Syringe barrels of 6 to 33 mm must lie in this block of an infusion pump with their axis over y 34, the largest at z 44.5, while their rear flange presses on its inner face with 133 N, or 275 N at stall. Zero is that face (x, positive outward), the deck's front ridge and the mounting face; two 10 mm guide rods end in it at y 12 and 52, z 20.5, and a screw's tail runs at y 34, z 16.5 in a bush 9 mm across and 8 mm long. A clamp 26 mm wide slides on an upright M8 post at x 21, y 56.5, must be kept from turning, reaches forward to y 32 and pulls the post up with 115 N through a pressed-in threaded insert 10.5 mm across, with a rim of 11.5 x 2 mm at its foot, at z 10.5 to 24.5. A leg 16 mm deep hangs below the clamp's jaw from y 51 to 63.5; for barrels under 20 mm the clamp is turned over, leg up. M4 screws enter from below at x 10.5, y 10.5 and 56; 1,500 are needed yearly.

One V seats every barrel over the same line, whatever its size. Its flanks rise at 30 degrees, and a 33 mm barrel touches them 8.25 mm either side of the middle. The root has a 5.5 mm radius for the cutter, so barrels under 11 mm lie on the root itself.

Behind the V the block is cut down to z 31. A 6 mm barrel's top lies at 32.3, so the clamp, turned over, can still press on it. Only a cheek 7.8 mm thick stays, up to z 52. It backs the flange behind the barrel, and with 0.2 mm of play it stops the clamp from turning: on a 33 mm barrel the clamp's leg reaches down to z 45, 7 mm below the cheek's top.

The inner face has edges broken by just 0.2 mm, to leave narrow flanges their bearing surface.

The insert's hole is stepped from below, so the post's pull seats the rim against metal. Rod and bush bores open on the inner face and can be cut in one set-up. I mill the block from 6061 bar and anodise it black.

CAD program (OpenSCAD, mm):

```openscad
// Holder block.

$fn = 96;
eps = 0.01;

FRONT = 1;
BACK = 63.5;
EDGE_R = 1.2;
BREAK = 0.6;
RIGHT_L = 35;
RIGHT_H = 33;
RODS = [12, 52];
ROD_Z = 20.5;
ROD_D = 10;
ROD_IN = 8;
SET_IN = 4;
RIGHT_BOLT = 10.5;
BOLTS = [10.5, 56];
BOLT_TAP = 10.5;
SCREW_Y = 34;
SCREW_Z = 16.5;
TAIL_L = 8;
TAIL_BUSH = 9;
AXIS_Y = SCREW_Y;
AXIS_Z = 44.5;
BARREL_D = 33;
VEE = 30;
SEAT_BACK = 31;
SEAT_BREAK = 0.2;
APEX = AXIS_Z - BARREL_D / 2 / cos(VEE);
REBATE = [6, 24, 17, 3.2];  // at the holder's outer end: length, from y, above z, and its corner
POST_X = 21;
POST_Y = 56.5;
// the post's brass nut
INSERT_D = 10.5;
INSERT_L = 14;
INSERT_TOP = 24.5;
INSERT_RIM = [11.5, 2];
CLAMP_L = 26;
LEG_Y = -5.5;
// backs the syringe's flange and keeps the clamp square
CHEEK_L = POST_X - CLAMP_L / 2 - 0.2;
CHEEK_Y = POST_Y + LEG_Y;
CHEEK_H = 52;

rise = tan(VEE);
holder_outline = [
    [FRONT, 0, EDGE_R],
    [BACK, 0, EDGE_R],
    [BACK, CHEEK_H, EDGE_R],
    [CHEEK_Y, CHEEK_H, EDGE_R],
    [CHEEK_Y, APEX + (CHEEK_Y - AXIS_Y) * rise, 5.5],
    [AXIS_Y, APEX, 5.5],
    [AXIS_Y - (RIGHT_H - APEX) / rise, RIGHT_H, EDGE_R],
    [FRONT, RIGHT_H, EDGE_R]
];

// The arc at corner p, between its neighbours a and b, with the outline moved inwards by inset.
function corner_arc(a, p, b, inset, steps) =
    let (
        d1 = [p[0] - a[0], p[1] - a[1]],
        d2 = [b[0] - p[0], b[1] - p[1]],
        turn = atan2(d1[0] * d2[1] - d1[1] * d2[0], d1 * d2),
        side = sign(turn),
        start = atan2(d1[1], d1[0]) - 90,
        mid = start + turn / 2,
        centre = [p[0], p[1]] - side * p[2] / cos(turn / 2) * [cos(mid), sin(mid)]
    )
    [for (k = [0 : steps])
        let (t = start + turn * k / steps)
        centre + (side * p[2] - inset) * [cos(t), sin(t)]];

// A polygon of (u, v, radius), anticlockwise.
function rounded(corners, inset = 0, steps = 24) =
    let (n = len(corners))
    [for (i = [0 : n - 1])
        each corner_arc(corners[(i + n - 1) % n], corners[i], corners[(i + 1) % n], inset, steps)];

// The outline in y and z, extruded along x, with a chamfer around each end.
module chamfered_block(corners, length, inner_break, outer_break) {
    sections = [[0, inner_break], [inner_break, 0], [length - outer_break, 0], [length, outer_break]];
    n = len(rounded(corners));
    last = len(sections) - 1;
    points = [for (s = sections) for (p = rounded(corners, s[1])) [s[0], p[0], p[1]]];
    sides = [for (j = [0 : last - 1]) for (i = [0 : n - 1])
        let (a = j * n + i, b = j * n + (i + 1) % n)
        each [[a, a + n, b + n], [a, b + n, b]]];
    polyhedron(
        points = points,
        faces = concat(
            [[for (i = [0 : n - 1]) i]],
            [[for (i = [n - 1 : -1 : 0]) last * n + i]],
            sides
        ),
        convexity = 6
    );
}

// A blind hole up from z = 0, with the drill's point and its thread.
module drilled(d, depth, tap, tap_depth) {
    rotate_extrude()
        polygon([
            [0, -eps], [tap / 2, -eps], [tap / 2, tap_depth], [d / 2, tap_depth],
            [d / 2, depth], [0, depth + d / 2 / tan(59)]
        ]);
}

difference() {
    chamfered_block(holder_outline, RIGHT_L, SEAT_BREAK, BREAK);

    // the seats in which the rods bottom
    for (y = RODS)
        translate([-eps, y, ROD_Z])
            rotate([0, 90, 0])
                cylinder(d = ROD_D, h = ROD_IN + eps);

    // their set screws
    for (y = RODS)
        translate([SET_IN, y, -eps])
            cylinder(r = 2, h = ROD_Z + eps);

    // two screws from below
    for (y = BOLTS)
        translate([RIGHT_BOLT, y, 0])
            drilled(3.3, BOLT_TAP + 2, 4, BOLT_TAP);

    // the seat behind the cheek
    translate([CHEEK_L, AXIS_Y, SEAT_BACK])
        cube([RIGHT_L, BACK, CHEEK_H]);

    // the rebate at the outer end
    translate([RIGHT_L - REBATE[0], 0, 0])
        rotate([90, 0, 90])
            linear_extrude(REBATE[0] + eps)
                translate([REBATE[1], REBATE[2]])
                    offset(r = REBATE[3])
                        offset(delta = -REBATE[3])
                            square([2 * BACK - REBATE[1], 2 * RIGHT_H - REBATE[2]]);

    // the screw's tail bush
    translate([-eps, SCREW_Y, SCREW_Z])
        rotate([0, 90, 0])
            cylinder(d = TAIL_BUSH, h = TAIL_L + 1 + eps);

    // the post's hole, with room for the nut's rim from below
    translate([POST_X, POST_Y, -eps]) {
        cylinder(d = INSERT_D, h = SEAT_BACK + 2 * eps);
        cylinder(r = INSERT_RIM[0] / 2 + 0.1, h = INSERT_TOP - INSERT_L + INSERT_RIM[1] + eps);
    }
}
```
